Needed: the nut on a hydraulic piston rod, which also carries a sliding tow joint. The datum is its face on the actuator flange; distances run rearward.

- Rod: M20 x 1.5, ending at 17.2 mm. It pulls the nut against the flange with 77 kN at most.
- A tow tube of 26 mm bore slides on the nut. At rest its front face is at 11 mm and its inner floor at 53.7 mm; it moves 5 mm forward to a stop.
- An 8 mm cross pin in that tube rests at 29.7 mm. It moves 5 mm forward and 3 mm rearward, where it must stop and take 10 kN.
- A rubber buffer, 16 mm across and 12 mm long, resists the rearward move from the start.
- A spring, 27.5 mm inside and 32.5 mm outside, pushes the tube back from a seat at 6 mm.
- Pipes leave a 46 mm circle for the nut and its spanner.
- Wet line service. Make 12 a year.

The rod's 77 kN decides the material. Round the thread the stem has 214 mm² of section, so even if the last threads took everything the stress would be 360 MPa. Tempered 420 yields at 600 MPa; 316 would not do.

It is turned in one piece: a 6 mm base and a stem of 25.94 mm, then the base's hexagon and the slot are milled. A hexagon of 32 mm is 37 mm over its corners, which leaves room for a socket inside the 46 mm circle.

The stem ends at 48.7 mm, so the tube's floor meets it after 5 mm, just as the tube's front meets the base. A through slot, 8.2 mm wide, guides the pin. Its rear end stops the pin after 3 mm and bears 10,000 / (8 x 9.6) = 130 MPa. The buffer lies in a 16.3 mm bore between the pin and a 3 mm end wall.

CAD program (FreeCAD, mm):

```python
"""Rod sleeve: z runs rearward, and the face on the actuator flange, from which the brief measures, lies at z = 247.8."""

import math
import FreeCAD as App
import Part
from FreeCAD import Vector

M20F_D, M20F_PITCH = 20, 1.5
EDGE = 0.5
FIT = 0.06  # clearance of pilots, taken off the shaft
SLIP_L = 83
SLIP_Z = 138
FLANGE_T = 9.8
PAD_T = 9
CLAMP_T = 8
FLANGE_Z = SLIP_Z + SLIP_L
PAD_Z = FLANGE_Z + FLANGE_T
SLEEVE_Z = PAD_Z + PAD_T + CLAMP_T
SLEEVE_HEX, SLEEVE_BASE, SLEEVE_STEM_D, FLOAT, GIVE = 32, 6, 26, 5, 3
SLEEVE_TAP_DEPTH, SLEEVE_TAP_DRILLED = 19.5, 22
DRAW_FLOOR = 301.5
DRAW_PIN_D = 8
DRAW_PIN_Z = 277.5
DRAW_SLOT_W = 8.2
BUFFER_L = 12
BUFFER_SEAT_D = 16.3
BUFFER_Z = DRAW_PIN_Z + DRAW_PIN_D / 2
SLEEVE_BASE_END = SLEEVE_Z + SLEEVE_BASE


def polar(radius, angle, z=0):
    return Vector(radius * math.cos(math.radians(angle)), radius * math.sin(math.radians(angle)), z)


def core_d(d, pitch):
    return round(d - pitch + 0.001, 1)


SLEEVE_STEM_END = DRAW_FLOOR - FLOAT
DRAW_SLOT_Z = DRAW_PIN_Z + GIVE - (DRAW_SLOT_W - DRAW_PIN_D) / 2  # the centre of the slot's rear end, which takes the tow
DRAW_SLOT_L = GIVE + FLOAT + EDGE

# for a socket, which passes between the standpipes
hex_radius = SLEEVE_HEX / 2 / math.cos(math.radians(30))
hexagon = Part.makePolygon([polar(hex_radius, 60 * (i % 6), SLEEVE_Z) for i in range(7)])
base = Part.Face(hexagon).extrude(Vector(0, 0, SLEEVE_BASE))

# stem, with its rear edge chamfered
stem_r = (SLEEVE_STEM_D - FIT) / 2
stem = Part.makeCylinder(stem_r, SLEEVE_STEM_END - EDGE - SLEEVE_BASE_END, Vector(0, 0, SLEEVE_BASE_END))
stem_tip = Part.makeCone(stem_r, stem_r - EDGE, EDGE, Vector(0, 0, SLEEVE_STEM_END - EDGE))
sleeve = base.multiFuse([stem, stem_tip]).removeSplitter()

# thread, its core and the buffer's seat, all bored from the front face
front = Vector(0, 0, SLEEVE_Z)
mouth = Part.makeCone(M20F_D / 2 + EDGE, M20F_D / 2, EDGE, front)
thread = Part.makeCylinder(M20F_D / 2, SLEEVE_TAP_DEPTH, front)
core = Part.makeCylinder(core_d(M20F_D, M20F_PITCH) / 2, SLEEVE_TAP_DRILLED, front)
seat = Part.makeCylinder(BUFFER_SEAT_D / 2, BUFFER_Z + BUFFER_L - SLEEVE_Z, front)
for bore in (mouth, thread, core, seat):
    sleeve = sleeve.cut(bore)

# slot for the draw pin, across the whole stem
r = DRAW_SLOT_W / 2
y = SLEEVE_STEM_D / 2
rear = DRAW_SLOT_Z
fore = DRAW_SLOT_Z - DRAW_SLOT_L
slot = Part.Wire([
    Part.Arc(Vector(r, y, rear), Vector(0, y, rear + r), Vector(-r, y, rear)).toShape(),
    Part.LineSegment(Vector(-r, y, rear), Vector(-r, y, fore)).toShape(),
    Part.Arc(Vector(-r, y, fore), Vector(0, y, fore - r), Vector(r, y, fore)).toShape(),
    Part.LineSegment(Vector(r, y, fore), Vector(r, y, rear)).toShape(),
])
sleeve = sleeve.cut(Part.Face(slot).extrude(Vector(0, -SLEEVE_STEM_D, 0)))

result = sleeve.removeSplitter()
Part.show(result)
```
